Each of a drone's four motors stands in a round leg that is open on top. This part keeps the motor in and covers its leads on their way out along a strut. 400,000 a year.

Heights are from the ground, radii from the motor's axis, in mm:
- Leg: radius 4.6, top at 19.2. Three barbs, 2.2 wide, at 60, 180 and 300° from the strut, reach radius 5.1; their undersides are at 18.
- Motor: 7 across, top at 22.75, with a 2.4 boss up to 23.45 and a turning shaft.
- Propeller hub: turns above 24.4.
- Strut: a channel 1.9 wide, open on top. Its top edge is at 19.2 at radius 6.2 and climbs 0.33 per mm to the duct at 24.2. Lugs at radius 14 to 16 narrow it by 0.2 a side. The leads leave through a slot, also 1.9 wide, in the duct's wall, which is 1.1 thick with its top at 26. The drone's upper shell stands on that top and bridges the slot.

A fall throws the motor up with 10 N. The motor runs warm and needs air.

PP, injection moulded, because the part must spring over the barbs and sits against a warm motor.

Three loops, 0.7 mm thick, hang from high on the cap's wall and flare 3°. At the barb their inside is at radius 4.77, so they spread 0.33 mm over 3.65 mm of length. They curve round the motor's leg, so the farthest fibre of their own legs lies 0.66 mm from the neutral axis, more than half their thickness. That is 3 x 0.66 x 0.33 / 3.65² = 4.9 % strain, which PP takes in a snap that is seldom opened. Their six legs share the 10 N at about 2 MPa. The loops are open from above, so the mould needs no slide.

The roof is 0.9 mm thick, 0.15 above the motor and 0.6 below the hub. A 2.8 mm hole clears the boss, and three slots between the loops let air out.

The tongue is 1.7 mm wide and 0.9 thick. It fills the top of the channel, and notches at the lugs key it lengthways. Its tip stands up into the gap in the duct's wall where the leads pass, and ends 0.2 below the upper shell, which keeps the tongue from rising into the propeller.

The part in build123d (millimetres):

```python
"""Motor cap."""

import functools
import math
from build123d import *

DRAFT, LEAST_DRAFT = 1, 0.55
SHUT_OFF = 3  # the lean of edges along which a mould's halves shut on each other
PLAY = 0.1
SEAT_Z = 26
LIP_R = 24.2
MOTOR_D = 7
MOTOR_L = 16.5
MOTOR_Z = 6.25
POD_R = 4.6
POD_TOP = 19.2
DUCTING_R = 6.2
CHANNEL_W = 1.9
STRUT_H = 3.2
STRUT_RISE = 0.33
BARB_Z = 18
BARB_W = 2.2
CLIP_R = 15
CLIP_OUT = 0.2
CAP_TOP, CAP_WALL, LOOP_W, LOOP_T, LOOP_Z, LOOP_TOP = 23.8, 0.9, 4.8, 0.7, 16.7, 21.9
LOOP_ROOT, CAP_PLAY = 21.5, 0.15


def tan(degrees):
    return math.tan(math.radians(degrees))


def turned(*points):
    """A solid of revolution about z through (r, z) corners."""
    with BuildPart() as solid:
        with BuildSketch(Plane.XZ):
            Polygon(*points, align=None)
        revolve(axis=Axis.Z)
    return solid.part


def pins(places, d, z0, z1, taper=DRAFT):
    """Round posts or holes, d across at z0, that narrow toward z1."""
    post = turned((0, z0), (d / 2, z0), (d / 2 - abs(z1 - z0) * tan(taper), z1), (0, z1))
    return [Pos(*place) * post for place in places]


def block(x0, x1, y0, y1, z0, z1, taper=0):
    """A rib, pad or pocket of that size at z0, that narrows toward z1."""
    seat = Plane(((x0 + x1) / 2, (y0 + y1) / 2, z0), x_dir=(1, 0, 0), z_dir=(0, 0, z1 - z0))
    with BuildPart() as solid:
        with BuildSketch(seat):
            Rectangle(abs(x1 - x0), abs(y1 - y0))
        extrude(amount=abs(z1 - z0), taper=taper)
    return solid.part


def slab(plane, width, *points):
    """A polygon on that plane, as wide to each side of it."""
    with BuildPart() as solid:
        with BuildSketch(plane):
            Polygon(*points, align=None)
        extrude(amount=width / 2, both=True)
    return solid.part


THIN_BEARINGS, BARB_BEARINGS = (120, 240), (60, 180, 300)


def strut_top(r):
    return POD_TOP + max(r - DUCTING_R, 0) * STRUT_RISE


def along_strut(width, r0, r1, low, high):
    """A bar that follows the strut's top, between two distances under it."""
    stations = [r0, *([DUCTING_R] if r0 < DUCTING_R else []), r1]
    return slab(Plane.XZ, width, *((r, strut_top(r) - low) for r in stations), *((r, strut_top(r) - high) for r in stations[::-1]))


def tongue_clips(play):
    """Two lugs in the strut that key the cap's tongue."""
    return [
        Pos(0, side * CHANNEL_W / 2) * along_strut(2 * (CLIP_OUT + play), CLIP_R - 1 - play, CLIP_R + 1 + play, STRUT_H - 0.5, -play * 5)
        for side in (1, -1)
    ]


def loop_r(z):
    """The inside of the cap's loops, which flare from their roots."""
    return POD_R - 0.02 + (LOOP_ROOT - z) * tan(SHUT_OFF)


def cap_bore():
    """The room for the leg and the motor's top, and behind each loop a notch that lets it spring."""
    ceiling = MOTOR_Z + MOTOR_L + CAP_PLAY
    with BuildPart() as bore:
        add(block(-7, 7, -7, 7, 15, POD_TOP))
        with PolarLocations(0, 3, BARB_BEARINGS[0]):
            add(block(0, 7, -LOOP_W / 2 - 0.23, LOOP_W / 2 + 0.23, POD_TOP, LOOP_ROOT, SHUT_OFF))
        add(turned((0, 15), (loop_r(15), 15), (loop_r(ceiling), ceiling), (0, ceiling)), mode=Mode.INTERSECT)
        add(pins([(0, 0)], MOTOR_D + 0.5, POD_TOP, ceiling, SHUT_OFF))
    return bore.part


@functools.cache
def make_motor_cap():
    """Three loops snap over the leg's barbs; the tongue shuts the leads into the strut."""
    with BuildPart() as loop:
        add(turned(
            (4, LOOP_Z), (loop_r(LOOP_Z) + LOOP_T, LOOP_Z), (loop_r(LOOP_ROOT) + LOOP_T + 0.03, LOOP_TOP - 0.2),
            (POD_R - 0.2, LOOP_TOP + 0.9), (4, LOOP_TOP + 0.9),
        ))
        add(block(0, 7, -LOOP_W / 2, LOOP_W / 2, LOOP_Z, 24, LEAST_DRAFT), mode=Mode.INTERSECT)
        add(block(0, 7, -BARB_W / 2 - 0.2, BARB_W / 2 + 0.2, 24, BARB_Z - CAP_PLAY, LEAST_DRAFT), mode=Mode.SUBTRACT)
    with BuildPart() as cap:
        with Locations([Rot(Z=b) for b in BARB_BEARINGS]):
            add(loop.part)
        add(turned((0, POD_TOP), (POD_R, POD_TOP), (POD_R - 0.06, CAP_TOP - 0.3), (POD_R - 0.35, CAP_TOP), (0, CAP_TOP)))
        add(cap_bore(), mode=Mode.SUBTRACT)
        add(along_strut(CHANNEL_W - 2 * PLAY, POD_R - 0.7, LIP_R + 1.05, CAP_WALL - 0.05, -0.05))
        add(slab(Plane.XZ, CHANNEL_W - 2 * PLAY, (POD_R - 0.3, POD_TOP), (POD_R + 0.9, POD_TOP), (POD_R - 0.3, POD_TOP + 1.2)))
        add(block(LIP_R + 0.1, LIP_R + 1.05, PLAY - CHANNEL_W / 2, CHANNEL_W / 2 - PLAY, strut_top(LIP_R) - 0.3, SEAT_Z - 0.2))
        add(tongue_clips(PLAY), mode=Mode.SUBTRACT)
        with Locations([Rot(Z=b) for b in (0, *THIN_BEARINGS)]):  # cooling slots
            add(block(2.7, 6, -1.3, 1.3, LOOP_TOP, CAP_TOP + 1), mode=Mode.SUBTRACT)
        add(pins([(0, 0)], 2.8, POD_TOP, CAP_TOP + 1, 0), mode=Mode.SUBTRACT)
    return cap.part


result = make_motor_cap()
```
